- Fixed base of a turning camera head on an outdoor robot's mast.
- Datum: pan axis at the mast's top face.
- Mast: four M6 threads at ±38.5 mm fore and aft and ±57.5 mm across. A 5 mm pin, 38 mm behind the axis, stands 6.5 mm up. The top reaches 57 mm forward, 49 mm back and 90 mm to each side.
- A standing hollow shaft comes from below. Its 54 mm flange ends 5 mm up and takes four M4 screws on a 36 mm circle; its pilot is 24 mm.
- The head's 40 mm neck turns round that shaft, from 14 mm up. Its 58 mm collar begins 36 mm up.
- A 40 × 62 × 7 lip seal keeps rain from the bearings.
- Load: 5.5 kg of head, 105 mm up, at 3 g: 17 N m.
- 120 a year.

Shaft, seal and mast must share one axis, so the foot is milled from a solid block of 6061-T6, which at 120 a year needs no casting tool.

From below, a 55 mm recess takes the shaft's flange and a 24 mm bore centres it. A 7 mm floor remains, threaded for the four M4 screws. The 17 N m loads the worst of them with about 220 N. From above, a 46 mm chamber clears the neck by 3 mm all round, and a 62 mm seat holds the seal 0.5 mm below the top. The foot is 35 mm high, which leaves 1 mm under the turning collar.

The column is 94 mm square. An 8 mm flange extends to 132 mm across the robot only, because the mast has room there and little behind. Its M6 screws are countersunk and driven from above, beside the column. A 5.5 mm hole, 8 mm deep, takes the pin, so the head fits only one way round.

The model, in CadQuery:

```python
"""Head foot."""

import math
import cadquery as cq

ON_TOP = (True, True, False)


def polar(radius, degrees):
    return radius * math.cos(math.radians(degrees)), radius * math.sin(math.radians(degrees))


def corners(x, y):
    return [(i * x, j * y) for i in (-1, 1) for j in (-1, 1)]


def bolt_circle(diameter, count, start):
    return [polar(diameter / 2, start + k * 360 / count) for k in range(count)]


CLEAR = {3: 3.4, 4: 4.5, 5: 5.5, 6: 6.6, 8: 9}  # ISO 273 clearance holes
SUNK_HEAD = 2.24  # ISO 10642, in diameters
SEAL_W = 7
FOOT_W, FOOT_R, FOOT_FLANGE_W, FOOT_FLANGE_T, FOOT_H, FOOT_HOLES = 94, 12, 132, 8, 35, corners(38.5, 57.5)
FOOT_CHAMFER = 1.5
FOOT_PIN_AT = (38, 0)
FOOT_PIN_ROOM = (5.5, 8)
FOOT_RECESS, FOOT_FLOOR, FOOT_ROOM_D, PAN_SEAL_D, PAN_FLANGE_D, PAN_PILOT_D, PAN_HOLES = 5, 12, 46, 62, 54, 24, bolt_circle(36, 4, 45)


def sunk(body, places, thread, depth):
    """Clearance holes, countersunk for ISO 10642 heads."""
    return (
        body.faces(">Z").workplane()
        .pushPoints(places)
        .cskHole(CLEAR[thread], SUNK_HEAD * thread, 90, depth)
    )


flange = (
    cq.Workplane("XY")
    .box(FOOT_W, FOOT_FLANGE_W, FOOT_FLANGE_T, centered=ON_TOP)
    .edges("|Z").fillet(4)
)
flange = sunk(flange, FOOT_HOLES, 6, FOOT_FLANGE_T)

block = (
    cq.Workplane("XY")
    .box(FOOT_W, FOOT_W, FOOT_H, centered=ON_TOP)
    .edges("|Z").fillet(FOOT_R)
    .faces(">Z").edges().chamfer(FOOT_CHAMFER)
)

foot = (
    flange.union(block)
    .faces("<Z").workplane(origin=(0, 0, 0)).pushPoints([FOOT_PIN_AT]).hole(*FOOT_PIN_ROOM)
    .faces("<Z").workplane(origin=(0, 0, 0)).hole(PAN_FLANGE_D + 1, FOOT_RECESS)
    .faces("<Z").workplane(origin=(0, 0, 0)).hole(PAN_PILOT_D, FOOT_H)
    .faces(">Z").workplane(origin=(0, 0, 0)).hole(FOOT_ROOM_D, FOOT_H - FOOT_FLOOR)
    .faces(">Z").workplane(origin=(0, 0, 0)).hole(PAN_SEAL_D, SEAL_W + 0.5)
    .faces("<Z").workplane(origin=(0, 0, 0)).pushPoints(PAN_HOLES).hole(4, FOOT_FLOOR)
)

result = foot
```
